- Two of these hold a 13.2 kg battery pack down on a floor that slopes 30 degrees, in a robot that drives over rough fields.
- Pack: 362 long, 167 wide, 77 high. The straps run lengthwise over it, 60 mm to each side of its middle line. A socket on top takes up the middle 40 mm of the width.
- Datum: the middle of the pack's length, at floor level.
- An 8 mm frame lies on the floor round the pack's foot. M8 screws come up through it, 203 mm to each side of the datum.
- Two foam pads per strap, 80 x 40 x 10 mm, must be squeezed to 7 mm on top of the pack, their middles 45 mm in from its ends. Each then pushes back with about 225 N.
- Open to splashing mud. 20 a year.

The strap sets the squeeze of the foam by its shape, so nobody has to judge a bolt's tension. It is a hat whose feet stand on the 8 mm frame. The underside of its top lies 75.25 mm above that frame, 83.25 mm above the floor. That leaves 6.25 mm over the pack for each 10 mm pad, and the top springs up by the 0.75 mm that is wanting to 7 mm.

It is folded from 3 mm stainless 304, 40 mm wide like the pads, and stays clear of the socket. The legs pass the pack's ends with 0.75 mm each. The feet run out to 217 mm and have 9 mm holes.

The pads sit 45 mm in from the pack's ends, close to the legs. Taken as a simple beam, the top sees 225 N x 47 mm = 10.6 Nm on a section of 60 mm3, or 176 MPa. That is below the 210 MPa yield, and the legs' stiffness lowers it. Pads nearer the middle would bend it. Four folds on the press brake need no special tool.

The top is folded that much low because 3 mm sheet gives. Under 225 N at each pad a simple beam would rise 4.2 mm there; the legs, clamped at their feet, hold the corners with about 8.3 Nm and take back 3.5 mm, which leaves about 0.75 mm. With the top at 76 mm above the frame the pads would settle at about 7.6 mm, not 7, and push with about 180 N each. From 75.25 mm it rises to 76 mm over the pads, which are then squeezed to 7 mm and push with about 225 N each. The four on a pack press it down with 900 N, nearly seven times its weight.

The model, in CadQuery:

```python
"""Battery strap, about its own middle; z = 0 is the top of the frame, 8 mm above the floor."""

import cadquery as cq

HOLE = {3: 3.4, 4: 4.5, 5: 5.5, 6: 6.6, 8: 9, 10: 11, 12: 13.5, 14: 15.5}  # clearance holes
BATTERY = (362, 167, 77)
HOLD_WIDTH = 40
HOLD_T = 3
HOLD_FOOT = 36
FRAME_T = 8
BATTERY_PLAY = 1.5
PAD_T = 10
PAD_SQUEEZE = 3
HOLD_SPRING = 0.75  # the pads push the top up by this much
HOLD_RISE = BATTERY[2] + PAD_T - PAD_SQUEEZE - HOLD_SPRING - FRAME_T


def both(value, middle=0):
    return middle - value, middle + value


HOLD_BOLT_XS = both(BATTERY[0] / 2 + HOLD_FOOT - 14)

x, top = (BATTERY[0] + HOLD_T + BATTERY_PLAY) / 2, HOLD_RISE + HOLD_T
end = BATTERY[0] / 2 + HOLD_FOOT
x_in, x_out = both(HOLD_T / 2, x)

# The section of a bent sheet; every inside radius is one thickness.
strap = (
    cq.Workplane("XZ")
    .polyline([
        (-end, 0), (-x_in, 0), (-x_in, HOLD_RISE), (x_in, HOLD_RISE), (x_in, 0), (end, 0),
        (end, HOLD_T), (x_out, HOLD_T), (x_out, top), (-x_out, top), (-x_out, HOLD_T), (-end, HOLD_T),
    ])
    .close()
    .extrude(HOLD_WIDTH / 2, both=True)
)
strap = (
    strap.edges("|Y")
    .filter(lambda e: abs(e.Center().x) < end - 1 and HOLD_T / 2 < e.Center().z < top - HOLD_T / 2)
    .fillet(HOLD_T)
)
strap = (
    strap.edges("|Y and (<Z or >Z)")
    .filter(lambda e: abs(e.Center().x) < end - 1)
    .fillet(2 * HOLD_T)
)

bolt_holes = (
    cq.Workplane("XY")
    .pushPoints([(bolt_x, 0) for bolt_x in HOLD_BOLT_XS])
    .circle(HOLE[8] / 2)
    .extrude(HOLD_T)
)

result = strap.cut(bolt_holes)
```
